This is the main body of an 80-frame servo gearbox, bolted to a machine by its front face, which is the datum; 1,500 a year. In front, the machine takes a 60 h7 pilot 3 mm long and four M6 screws on a 70 mm circle at 45°. Inside sit a 25 x 47 x 12 bearing from -0.5 to 11.5, with a 0.5 shim and a 47 x 1.75 bore circlip behind it, and a 30 x 55 x 13 bearing from 28 to 41 that pushes forward. A 66 mm carrier turns from 42 to 56. A 72.97 mm ring-gear sleeve with an O-ring enters from behind and its flange seats at 99. Four M4 screws (45°) and four M5 (0°) on an 83 mm circle reach up to 7.5 mm in, with a 4 mm dowel at 202.5°. The frame leaves 90 mm round up to 75; a 94 mm adapter bore surrounds it from 87. It carries 230 N m, at -25 to +90 °C.

Two bearings and a ring gear must share one axis, so the bores step outward toward the rear: 46.97, 54.96 and 73 mm. One chucking from behind reaches them all. The part is turned from thick 6061-T6 tube, which keeps it light.

Aluminium grows away from steel when warm, so the bearing seats are 0.035 and 0.04 mm tight and hold to about 80 °C. At 90 °C the larger seat has outgrown its ring by 70 x 0.0000116 x 55 = 0.045 mm, which leaves about 0.005 mm of play. The outer rings can bear that, since their load stands still and a common H7 seat gives them more. The step at 28 takes the rear bearing's forward push; a groove behind the front bearing takes the circlip.

The body is 80 mm outside, which clears the frame and leaves 3.5 mm of wall round the ring gear. At 87 it widens to a 93.5 mm flange inside the adapter. The flange is 12 mm thick, so its tapped holes, 10 mm deep plus the drill point, stay blind. A 3 mm ramp at the rear mouth leads the O-ring in uncut.

CAD program (CadQuery, mm):

```python
"""Housing. Output flange and round body in one; all its seats are bored from the rear."""

import math
import cadquery as cq

BODY_D, BODY_L = 80, 87
PILOT_D, PILOT_L = 60, 3
PILOT_H7 = PILOT_D - 0.015
LEAD = 0.5  # lead-in chamfer of shaft ends, spigots and seats
BREAK = 0.2  # edge break
MOUTH = 0.3  # countersinks and small chamfers
ROOT, FINE_ROOT = 0.4, 0.2  # radii in turned corners, inside and outside the gearbox
DRILL_POINT = 140  # degrees, carbide drills
SEAL_LEAD, SEAL_LEAD_L = 1, 3  # a side and long: the ramp over which an O-ring enters its bore
# Tapped holes are d, drill, useful, deep; useful: the thread's length; deep: that of the drilled hole
MOUNT_HOLE, MOUNT_PCD = (6, 5, 10, 13), 70  # frame 80 output face
DIAGONALS = (45, 135, 225, 315)
SQUARE = (0, 90, 180, 270)
HOUSING_SCREW_D = 4  # ISO 4762, class 10.9, 3.5 N m, with thread locker
ADAPTER_SCREW_D = 5  # ISO 4762, class 10.9, 7 N m, with thread locker
# fit: in the bearing's seat
OUT_BEARING_OUTER, OUT_BEARING_WIDTH, OUT_BEARING_FIT = 47, 12, 0.035  # 6005-2RS C4
CARRIER_BEARING_OUTER, CARRIER_BEARING_WIDTH, CARRIER_BEARING_FIT = 55, 13, 0.04  # 6006-2RS C4
# groove and slot: diameter and width of the circlip's groove
OUT_BORE_CLIP_T, OUT_BORE_CLIP_GROOVE, OUT_BORE_CLIP_SLOT = 1.75, 49.5, 1.85  # DIN 472
BEARING_SHIM_T = 0.5  # DIN 988, ground to set output and carrier bearing 0.01 against each other
LOCATING_D = 4
OUT_BEARING_AT, CARRIER_BEARING_AT = -0.5, 28
OUT_BEARING_END_AT = OUT_BEARING_AT + OUT_BEARING_WIDTH
OUT_BORE_CLIP_AT = OUT_BEARING_END_AT + BEARING_SHIM_T
OUT_GROOVE_AT = OUT_BORE_CLIP_AT + OUT_BORE_CLIP_T - OUT_BORE_CLIP_SLOT  # the circlip bears on its groove's rear flank
SHOULDER_AT = CARRIER_BEARING_AT + CARRIER_BEARING_WIDTH
FLANGE_D, FLANGE_PCD = 93.5, 83
HOUSING_END_AT = BODY_L + 12
HOUSING_HOLE = (HOUSING_SCREW_D, 3.3, 8.5, 10)
ADAPTER_HOLE = (ADAPTER_SCREW_D, 4.2, 8.8, 10.1)
LOCATING_ANGLES = (202.5,)
LOCATING_DEEP = 7
LOCATING_HOLE_D = LOCATING_D - 0.02  # reamed under size, to grip in the aluminium
LOCATING_DRILL_D, LOCATING_DRILL_DEEP = LOCATING_D - 0.2, LOCATING_DEEP + 1.5  # before and under the reamer
RING_D = 73


def corner(d, z, chamfer=0, radius=0):
    return d, z, chamfer, radius


def half_section(*corners):
    """The sketch that a turned piece is revolved from; a corner is a diameter and a station."""
    points = [(d / 2, z) for d, z, _, _ in corners]
    section = cq.Sketch().polygon(points + points[:1])
    for d, z, chamfer, radius in corners:
        vertex = cq.selectors.NearestToPointSelector((d / 2, z, 0))
        if chamfer:
            section = section.reset().vertices(vertex).chamfer(chamfer).reset()
        if radius:
            section = section.reset().vertices(vertex).fillet(radius).reset()
    return cq.Workplane("XZ").placeSketch(section)


def groove(inner_d, outer_d, at, width):
    """The sketch of a turned groove from the station at toward the motor."""
    return half_section(corner(inner_d, at), corner(outer_d, at), corner(outer_d, at + width), corner(inner_d, at + width))


def cone_length(d, angle=DRILL_POINT):
    return d / 2 / math.tan(math.radians(angle / 2))


def drilled_hole(d, deep):
    """A hole down from z = 0, with the drill's point."""
    return half_section(corner(0, 0), corner(d, 0), corner(d, -deep), corner(0, -deep - cone_length(d))).revolve()


def blind_hole(size):
    """A tapped hole down from z = 0, with its countersink."""
    d, drill, useful, deep = size
    thread = half_section(
        corner(0, 0), corner(d + 2 * MOUTH, 0), corner(d, -MOUTH), corner(d, -useful), corner(0, -useful)).revolve()
    return drilled_hole(drill, deep).union(thread)


def on_circle(pcd, angles):
    return [(pcd / 2 * math.cos(math.radians(a)), pcd / 2 * math.sin(math.radians(a))) for a in angles]


def rear_face(at, pcd, angles):
    """Places on a bolt circle, in a face that looks toward the motor."""
    return cq.Workplane("XY", origin=(0, 0, at)).pushPoints(on_circle(pcd, angles))


def front_face(at, pcd, angles):
    """The same in a face that looks toward the output."""
    plane = cq.Plane(origin=(0, 0, at), xDir=(1, 0, 0), normal=(0, 0, -1))
    return cq.Workplane(plane).pushPoints(on_circle(pcd, [-a for a in angles]))


def holes(places, hole):
    """The hole at each of the places."""
    return places.eachpoint(lambda place: hole.val().moved(place), useLocalCoordinates=True)


def seal_lead(bore, mouth_at):
    """The corners of the ramp into a bore that is open toward the motor."""
    return [corner(bore + 2 * SEAL_LEAD, mouth_at), corner(bore, mouth_at - SEAL_LEAD_L)]


out_seat, carrier_seat = OUT_BEARING_OUTER - OUT_BEARING_FIT, CARRIER_BEARING_OUTER - CARRIER_BEARING_FIT
housing = half_section(
    corner(out_seat, -PILOT_L, chamfer=LEAD), corner(PILOT_H7, -PILOT_L, chamfer=BREAK), corner(PILOT_H7, 0, radius=FINE_ROOT),
    corner(BODY_D, 0, chamfer=BREAK), corner(BODY_D, BODY_L, radius=FINE_ROOT), corner(FLANGE_D, BODY_L, chamfer=BREAK),
    corner(FLANGE_D, HOUSING_END_AT, chamfer=MOUTH), *seal_lead(RING_D, HOUSING_END_AT), corner(RING_D, SHOULDER_AT, radius=ROOT),
    corner(carrier_seat, SHOULDER_AT, chamfer=LEAD), corner(carrier_seat, CARRIER_BEARING_AT, radius=ROOT),
    corner(out_seat, CARRIER_BEARING_AT, chamfer=LEAD)).revolve()
housing = (
    housing
    .cut(groove(out_seat, OUT_BORE_CLIP_GROOVE, OUT_GROOVE_AT, OUT_BORE_CLIP_SLOT).revolve())
    .cut(holes(front_face(0, MOUNT_PCD, DIAGONALS), blind_hole(MOUNT_HOLE)))
    .cut(holes(rear_face(HOUSING_END_AT, FLANGE_PCD, DIAGONALS), blind_hole(HOUSING_HOLE)))
    .cut(holes(rear_face(HOUSING_END_AT, FLANGE_PCD, SQUARE), blind_hole(ADAPTER_HOLE)))
    .cut(holes(rear_face(HOUSING_END_AT, FLANGE_PCD, LOCATING_ANGLES), drilled_hole(LOCATING_DRILL_D, LOCATING_DRILL_DEEP)))
    .copyWorkplane(cq.Workplane("XY", origin=(0, 0, HOUSING_END_AT)))
    .pushPoints(on_circle(FLANGE_PCD, LOCATING_ANGLES))
    .cskHole(LOCATING_HOLE_D, LOCATING_HOLE_D + 2 * MOUTH, 90, depth=LOCATING_DEEP)
)

result = housing
```
